- Backs up the top leaf of a trailer spring, out toward the end pivots.
- The top leaf's underside is the datum face: 678 mm radius for 25° each side of the centre, then straight. The pivots are 355 mm out.
- The top leaf has a section modulus of 445 mm³ and carries 3,435 N at each pivot. Where it is unsupported it should stay under 450 MPa.
- This leaf's own share of the bending at the axle clamp is 183 N·m, under the same stress limit.
- It slides lengthwise through two clips, 246 mm out along the datum face and 46.45 mm wide inside.
- An M8 bolt passes through the middle.
- Height available: 8 mm with paint, from the datum face down to the third leaf.
- Wet, salty and unlubricated; 20,000 needed a year.

The stress limit on the top leaf fixes the length. 450 × 445 / 3,435 allows 58 mm of unsupported leaf before the pivot. At 630 mm along the curve, this leaf's tips reach about 302 mm out and leave 53 mm, or 409 MPa.

Its own 183 N·m needs a modulus of at least 407 mm³. Spring steel bar of 44.45 × 7.94 mm gives 445 and keeps within the 8 mm height. It also leaves 1 mm each side in the clips, so the leaf can slide.

The leaf follows the datum face: curved for 25° each side, with the last 17 mm at each end straight. That is its shape once bolted up. It is made with 1.2° of extra camber each side, which the bolt draws out, so that its tips press against the top leaf. Drawing it out bends the leaf the same way as the load does. Over 315 mm, 1.2° (0.0209 rad) adds 206,000 × 3.97 × 0.0209 / 315 = 54 MPa to the 411 MPa from its 183 N·m. That makes 465 MPa and misses the 450 limit. The extra camber must come down to 0.6° each side, for 438 MPa. The tips still press, as the top leaf is made flatter than it lies bolted up. The ends are cut square, since nothing is fastened to them. The long edges have 3 mm radii against fatigue cracks. The bar is cambered hot and drilled 8.5 mm for the bolt while soft, then hardened, peened and painted.

The part in CadQuery (millimetres):

```python
"""Second leaf, as it lies bolted up.

The origin is in the middle of the centre hole, 4 mm under the datum face; z points up, toward the top leaf.
"""

import cadquery as cq
import math

LEAF_W = 44.45  # 1 3/4 inch, for a hanger 47 to 50 wide inside
LEAF_T = 7.938  # 5/16 inch
LEAF_PITCH = 8  # a leaf and its paint
LEAF_EDGE_R = 3
CAMBER_R = 670  # top face of the main leaf
CAMBER_ANGLE = 25  # each side of the bolt; beyond it the leaves run straight
LEAF_LENGTH = 630
CENTRE_HOLE_D = 8.5

n = 2

# Half of leaf n on its centre line: camber radius, camber angle and straight end
radius = CAMBER_R + (n - 1) * LEAF_PITCH + LEAF_T / 2
angle = math.radians(CAMBER_ANGLE)
straight = LEAF_LENGTH / 2 - radius * angle

camber_x = radius * math.sin(angle)
camber_z = radius * (1 - math.cos(angle))
tip_x = camber_x + straight * math.cos(angle)
tip_z = camber_z + straight * math.sin(angle)

centre_line = (
    cq.Workplane("XZ")
    .moveTo(-tip_x, tip_z)
    .lineTo(-camber_x, camber_z)
    .threePointArc((0, 0), (camber_x, camber_z))
    .lineTo(tip_x, tip_z)
)

section = cq.Sketch().rect(LEAF_W, LEAF_T).vertices().fillet(LEAF_EDGE_R)
leaf_end = cq.Plane(
    origin=(-tip_x, 0, tip_z),
    xDir=(0, 1, 0),
    normal=(math.cos(angle), 0, -math.sin(angle)),
)
leaf = cq.Workplane(leaf_end).placeSketch(section).sweep(centre_line)

centre_hole = cq.Workplane("XY").circle(CENTRE_HOLE_D / 2).extrude(LEAF_T, both=True)

result = leaf.cut(centre_hole)
```
